The shaft swings a robot's arm sideways: a gear wheel turns it, and it turns the yoke that carries the arm.

Positions lie along the axis from the shaft's middle, front positive, in mm.

- Gear wheel: bore 17, hub from 8 to 24, with a parallel key 5 × 5 × 12 in its middle.
- Ball bearings, bore 17, width 4: from 24 to 28, 28 to 32, and −32 to −28. They slide on by hand. The rear one and the gear hub each need a shoulder on their inner side.
- Yoke: 2 mm sheets of aluminium 5052-H32 with inner faces at 33 and −33. On a 10 mm circle each has two opposite 4.02 mm holes for 4 mm dowels, 10 long, and two M4 screw holes at right angles to them.
- Torque: 9.7 N m lasting, 14 N m peak. The yoke has no other drive.
- 40 a year, for dry rooms.

The ends are the tight spot. If one end took the whole 14 N m, each dowel would carry 14/0.010 = 1,400 N. Pressed in 8 mm, it ends flush with the 2 mm sheet, and the chamfer of its end, about 0.6 mm, leaves 1.4 mm to bear: 1,400/(4 × 1.4) = 250 MPa. With both ends sharing it is 125 MPa. The dowel holes are reamed to a true position of 0.02 mm, but that does not make both ends bear together: the dowels have 0.02 mm of play in the sheets, and under 1,400 N a hole gives only about 1,400/(70,000 × 2) = 0.01 mm. So I count on 250 MPa. The sheet yields at 193 MPa, so one end does not surely hold the peak alone: its holes may widen. The dowels must go in only 7 mm. Then they stand out 3 mm and bear on the sheet's full 2 mm, with 1,400/(4 × 2) = 175 MPa, a tenth under yield. The shaft itself stays as it is.

I turn the shaft from C45 and blacken it. In torsion a 17 mm shaft sees only about 16 MPa at the keyseat, so the bearings and the gear set the diameter. It is 66 mm long and fills the space between the yoke's sheets.

A collar 20 mm across runs from −28 to 8. One end is the rear bearing's shoulder, the other the gear's. The seats are 0.02 mm under size, so wheel and bearings slide on.

Each end has two dowel holes 9 mm deep, which leaves 2 mm free below the dowels, and two M4 threads. The keyseat is 3 mm deep.

The part in build123d (millimetres):

```python
"""Lift shaft."""

from math import cos, radians, sin
from typing import NamedTuple
from build123d import *

FRAME = 2
SLAB = 4
PRESS = 0.01
SLIP = 0.02
DOWEL = 4
DOWEL_LENGTH = 10
SHAFT_D = 17
GEAR_HUB = 16
KEY = (5, 12)
LIFT_BOLTS = 10
HOUSING_X = 31
YOKE_X = 35
FLIP = Rot(180, 0, 0)


def around(place, points, z=0):
    return [place * Pos(x, y, z) for x, y in points]


def circle_of(d, count=4, first=45):
    return [(d / 2 * cos(radians(first + 360 * k / count)), d / 2 * sin(radians(first + 360 * k / count))) for k in range(count)]


def shape(points, mode=Mode.ADD):
    turning = sum(a[0] * b[1] - a[1] * b[0] for a, b in zip(points, [*points[1:], points[0]]))
    return Polygon(*(points if turning > 0 else points[::-1]), align=None, mode=mode)


class Turning(NamedTuple):
    """Steps (diameter, from z, to z) of the outside and of the bore, and the chamfer of their edges."""
    outside: list
    inside: list = []
    edge: float = 0.3


def contour(steps, edge, bore=False):
    """The line (radius, z) of those steps, with a lead-in on each edge that stands out."""
    line, sign = [], 1 if bore else -1
    for k, (d, z0, z1) in enumerate(steps):
        proud = [not 0 <= j < len(steps) or (steps[j][0] - d) * sign > 2 * edge for j in (k - 1, k + 1)]
        line += [(d / 2 + sign * edge, z0), (d / 2, z0 + edge)] if proud[0] and edge else [(d / 2, z0)]
        line += [(d / 2, z1 - edge), (d / 2 + sign * edge, z1)] if proud[1] and edge else [(d / 2, z1)]
    return line


def revolved(line, mode=Mode.ADD):
    with BuildSketch(Plane.XZ) as sketch:
        shape(line)
    revolve(sketch.sketch, Axis.Z, mode=mode)


def turned(sizes):
    ends = [(0, sizes.outside[-1][2]), (0, sizes.outside[0][1])]
    revolved(contour(sizes.outside, sizes.edge) + (contour(sizes.inside, sizes.edge, True)[::-1] if sizes.inside else ends))


def tapped(places, d, depth):
    """Blind holes at the thread's size, down from each spot."""
    with Locations(*places):
        Cylinder(d / 2, depth, align=(Align.CENTER, Align.CENTER, Align.MAX), mode=Mode.SUBTRACT)


UP = (0, 0, 1)
AHEAD = (1, 0, 0)
radial = lambda r, z: Location(Plane((r, 0, z), x_dir=UP, z_dir=AHEAD))
GEAR_AT = 1
LIFT_SEAT, LIFT_END, LIFT_BASE = HOUSING_X - 3, YOKE_X - FRAME, HOUSING_X - FRAME - SLAB  # inner faces of the two outermost bearings and of the yoke's sheets; the last lies GEAR_AT beyond the gear hub
LIFT_COLLAR = LIFT_BASE - GEAR_AT - GEAR_HUB
LIFT_SHAFT = Turning([(SHAFT_D - SLIP, -LIFT_END, -LIFT_SEAT), (20, -LIFT_SEAT, LIFT_COLLAR), (SHAFT_D - SLIP, LIFT_COLLAR, LIFT_END)])
KEY_DEPTH = 3
LIFT_KEY = LIFT_COLLAR + GEAR_HUB / 2


def keyseat(z):
    with BuildSketch(Plane(radial(SHAFT_D / 2 - KEY_DEPTH, z))) as seat:
        SlotOverall(KEY[1], KEY[0])
    extrude(seat.sketch, amount=KEY[0], mode=Mode.SUBTRACT)


LIFT_ENDS = [Pos(0, 0, LIFT_END), Pos(0, 0, -LIFT_END) * FLIP]  # in each, two dowels take the torque and two screws hold the yoke
LIFT_DOWELS, LIFT_SCREWS = ([p for end in LIFT_ENDS for p in around(end, circle_of(LIFT_BOLTS, 2, first))] for first in (0, 90))
LIFT_DOWEL_HOLE, LIFT_SCREW_HOLE = (DOWEL - PRESS, DOWEL_LENGTH - FRAME + 1), (4, 10.5)

with BuildPart() as shaft:
    turned(LIFT_SHAFT)
    keyseat(LIFT_KEY)
    tapped(LIFT_DOWELS, *LIFT_DOWEL_HOLE)
    tapped(LIFT_SCREWS, *LIFT_SCREW_HOLE)

result = shaft.part
```
